- Closes the front of a drone's battery box, so that packs can be changed by hand. Straps hold the packs, so the door carries only its latch.
- Datum: middle of the box, at its underside. The opening's frame is 156 mm wide; the drone's body plate lies 138 mm up.
- Three hinges on the left have their axis at x = -79, with M2.5 screws at x = -72.5, heights 19, 70 and 121.
- The door swings out 90 degrees under the body plate, where domed screw heads hang down 1.65 mm.
- A toggle latch takes M2 screws at x = 56 and 67, height 70.
- At the same height a tongue of the right wall, 12 mm high, stands 3 mm forward. Its inner face is at x = 76.5. The latch pulls it inward, and the door must prop it.
- 300 a year, for outdoor use.

A flat panel of 1.5 mm phenolic laminate is enough, as no battery load reaches it. It is routed to 155.6 x 135 mm with 1.5 mm corners.

The height comes from the swing. The open door passes under the body plate's screw heads, so its top edge stays 3 mm below the plate and clears them by about 1.3 mm.

In the right edge I cut a notch 17 mm high round the wall's tongue. It leaves 2.5 mm above and below, so hinge play does not make it catch. Sideways the notch ends at x = 76.4, only 0.1 mm from the tongue. When the latch pulls the wall inward, the tongue meets this edge and the door takes the push in its own plane, where it is stiff.

Three holes of 2.7 mm take the hinges and two of 2.2 mm the latch.

The model, in build123d:

```python
"""Door, drawn lying flat: x runs as on the box, y is the height above the box's underside, and z runs outward from the door's inner face."""

from build123d import *

PANEL = 1.5
M25_CLEAR = 2.7
M2_CLEAR = 2.2
TAB_RELIEF = 1.1
BOX_W = 156
BOX_H = 138
BOX_INSIDE = BOX_W / 2 - PANEL
DOOR_W = 155.6
DOOR_H = BOX_H - 3
DOOR_R = 1.5
HINGE_X = -79
HINGE_HEIGHTS = (19, 70, 121)
DOOR_LEAF_SCREW = 6.5
LATCH_X = 74
LATCH_H = 70
LATCH_SCREWS = (-18, -7)
TONGUE_W = 12
TONGUE_NOTCH = 17
TONGUE_PLAY = 0.1

with BuildPart() as door:
    with BuildSketch():
        RectangleRounded(DOOR_W, DOOR_H, DOOR_R, align=(Align.CENTER, Align.MIN))
        with Locations((BOX_INSIDE - TONGUE_PLAY, LATCH_H)):
            RectangleRounded(TONGUE_W, TONGUE_NOTCH, TAB_RELIEF, align=(Align.MIN, Align.CENTER), mode=Mode.SUBTRACT)
    extrude(amount=PANEL)
    with Locations(*[(HINGE_X + DOOR_LEAF_SCREW, h) for h in HINGE_HEIGHTS]):
        Hole(M25_CLEAR / 2)
    with Locations(*[(LATCH_X + x, LATCH_H) for x in LATCH_SCREWS]):
        Hole(M2_CLEAR / 2)

result = door.part
```
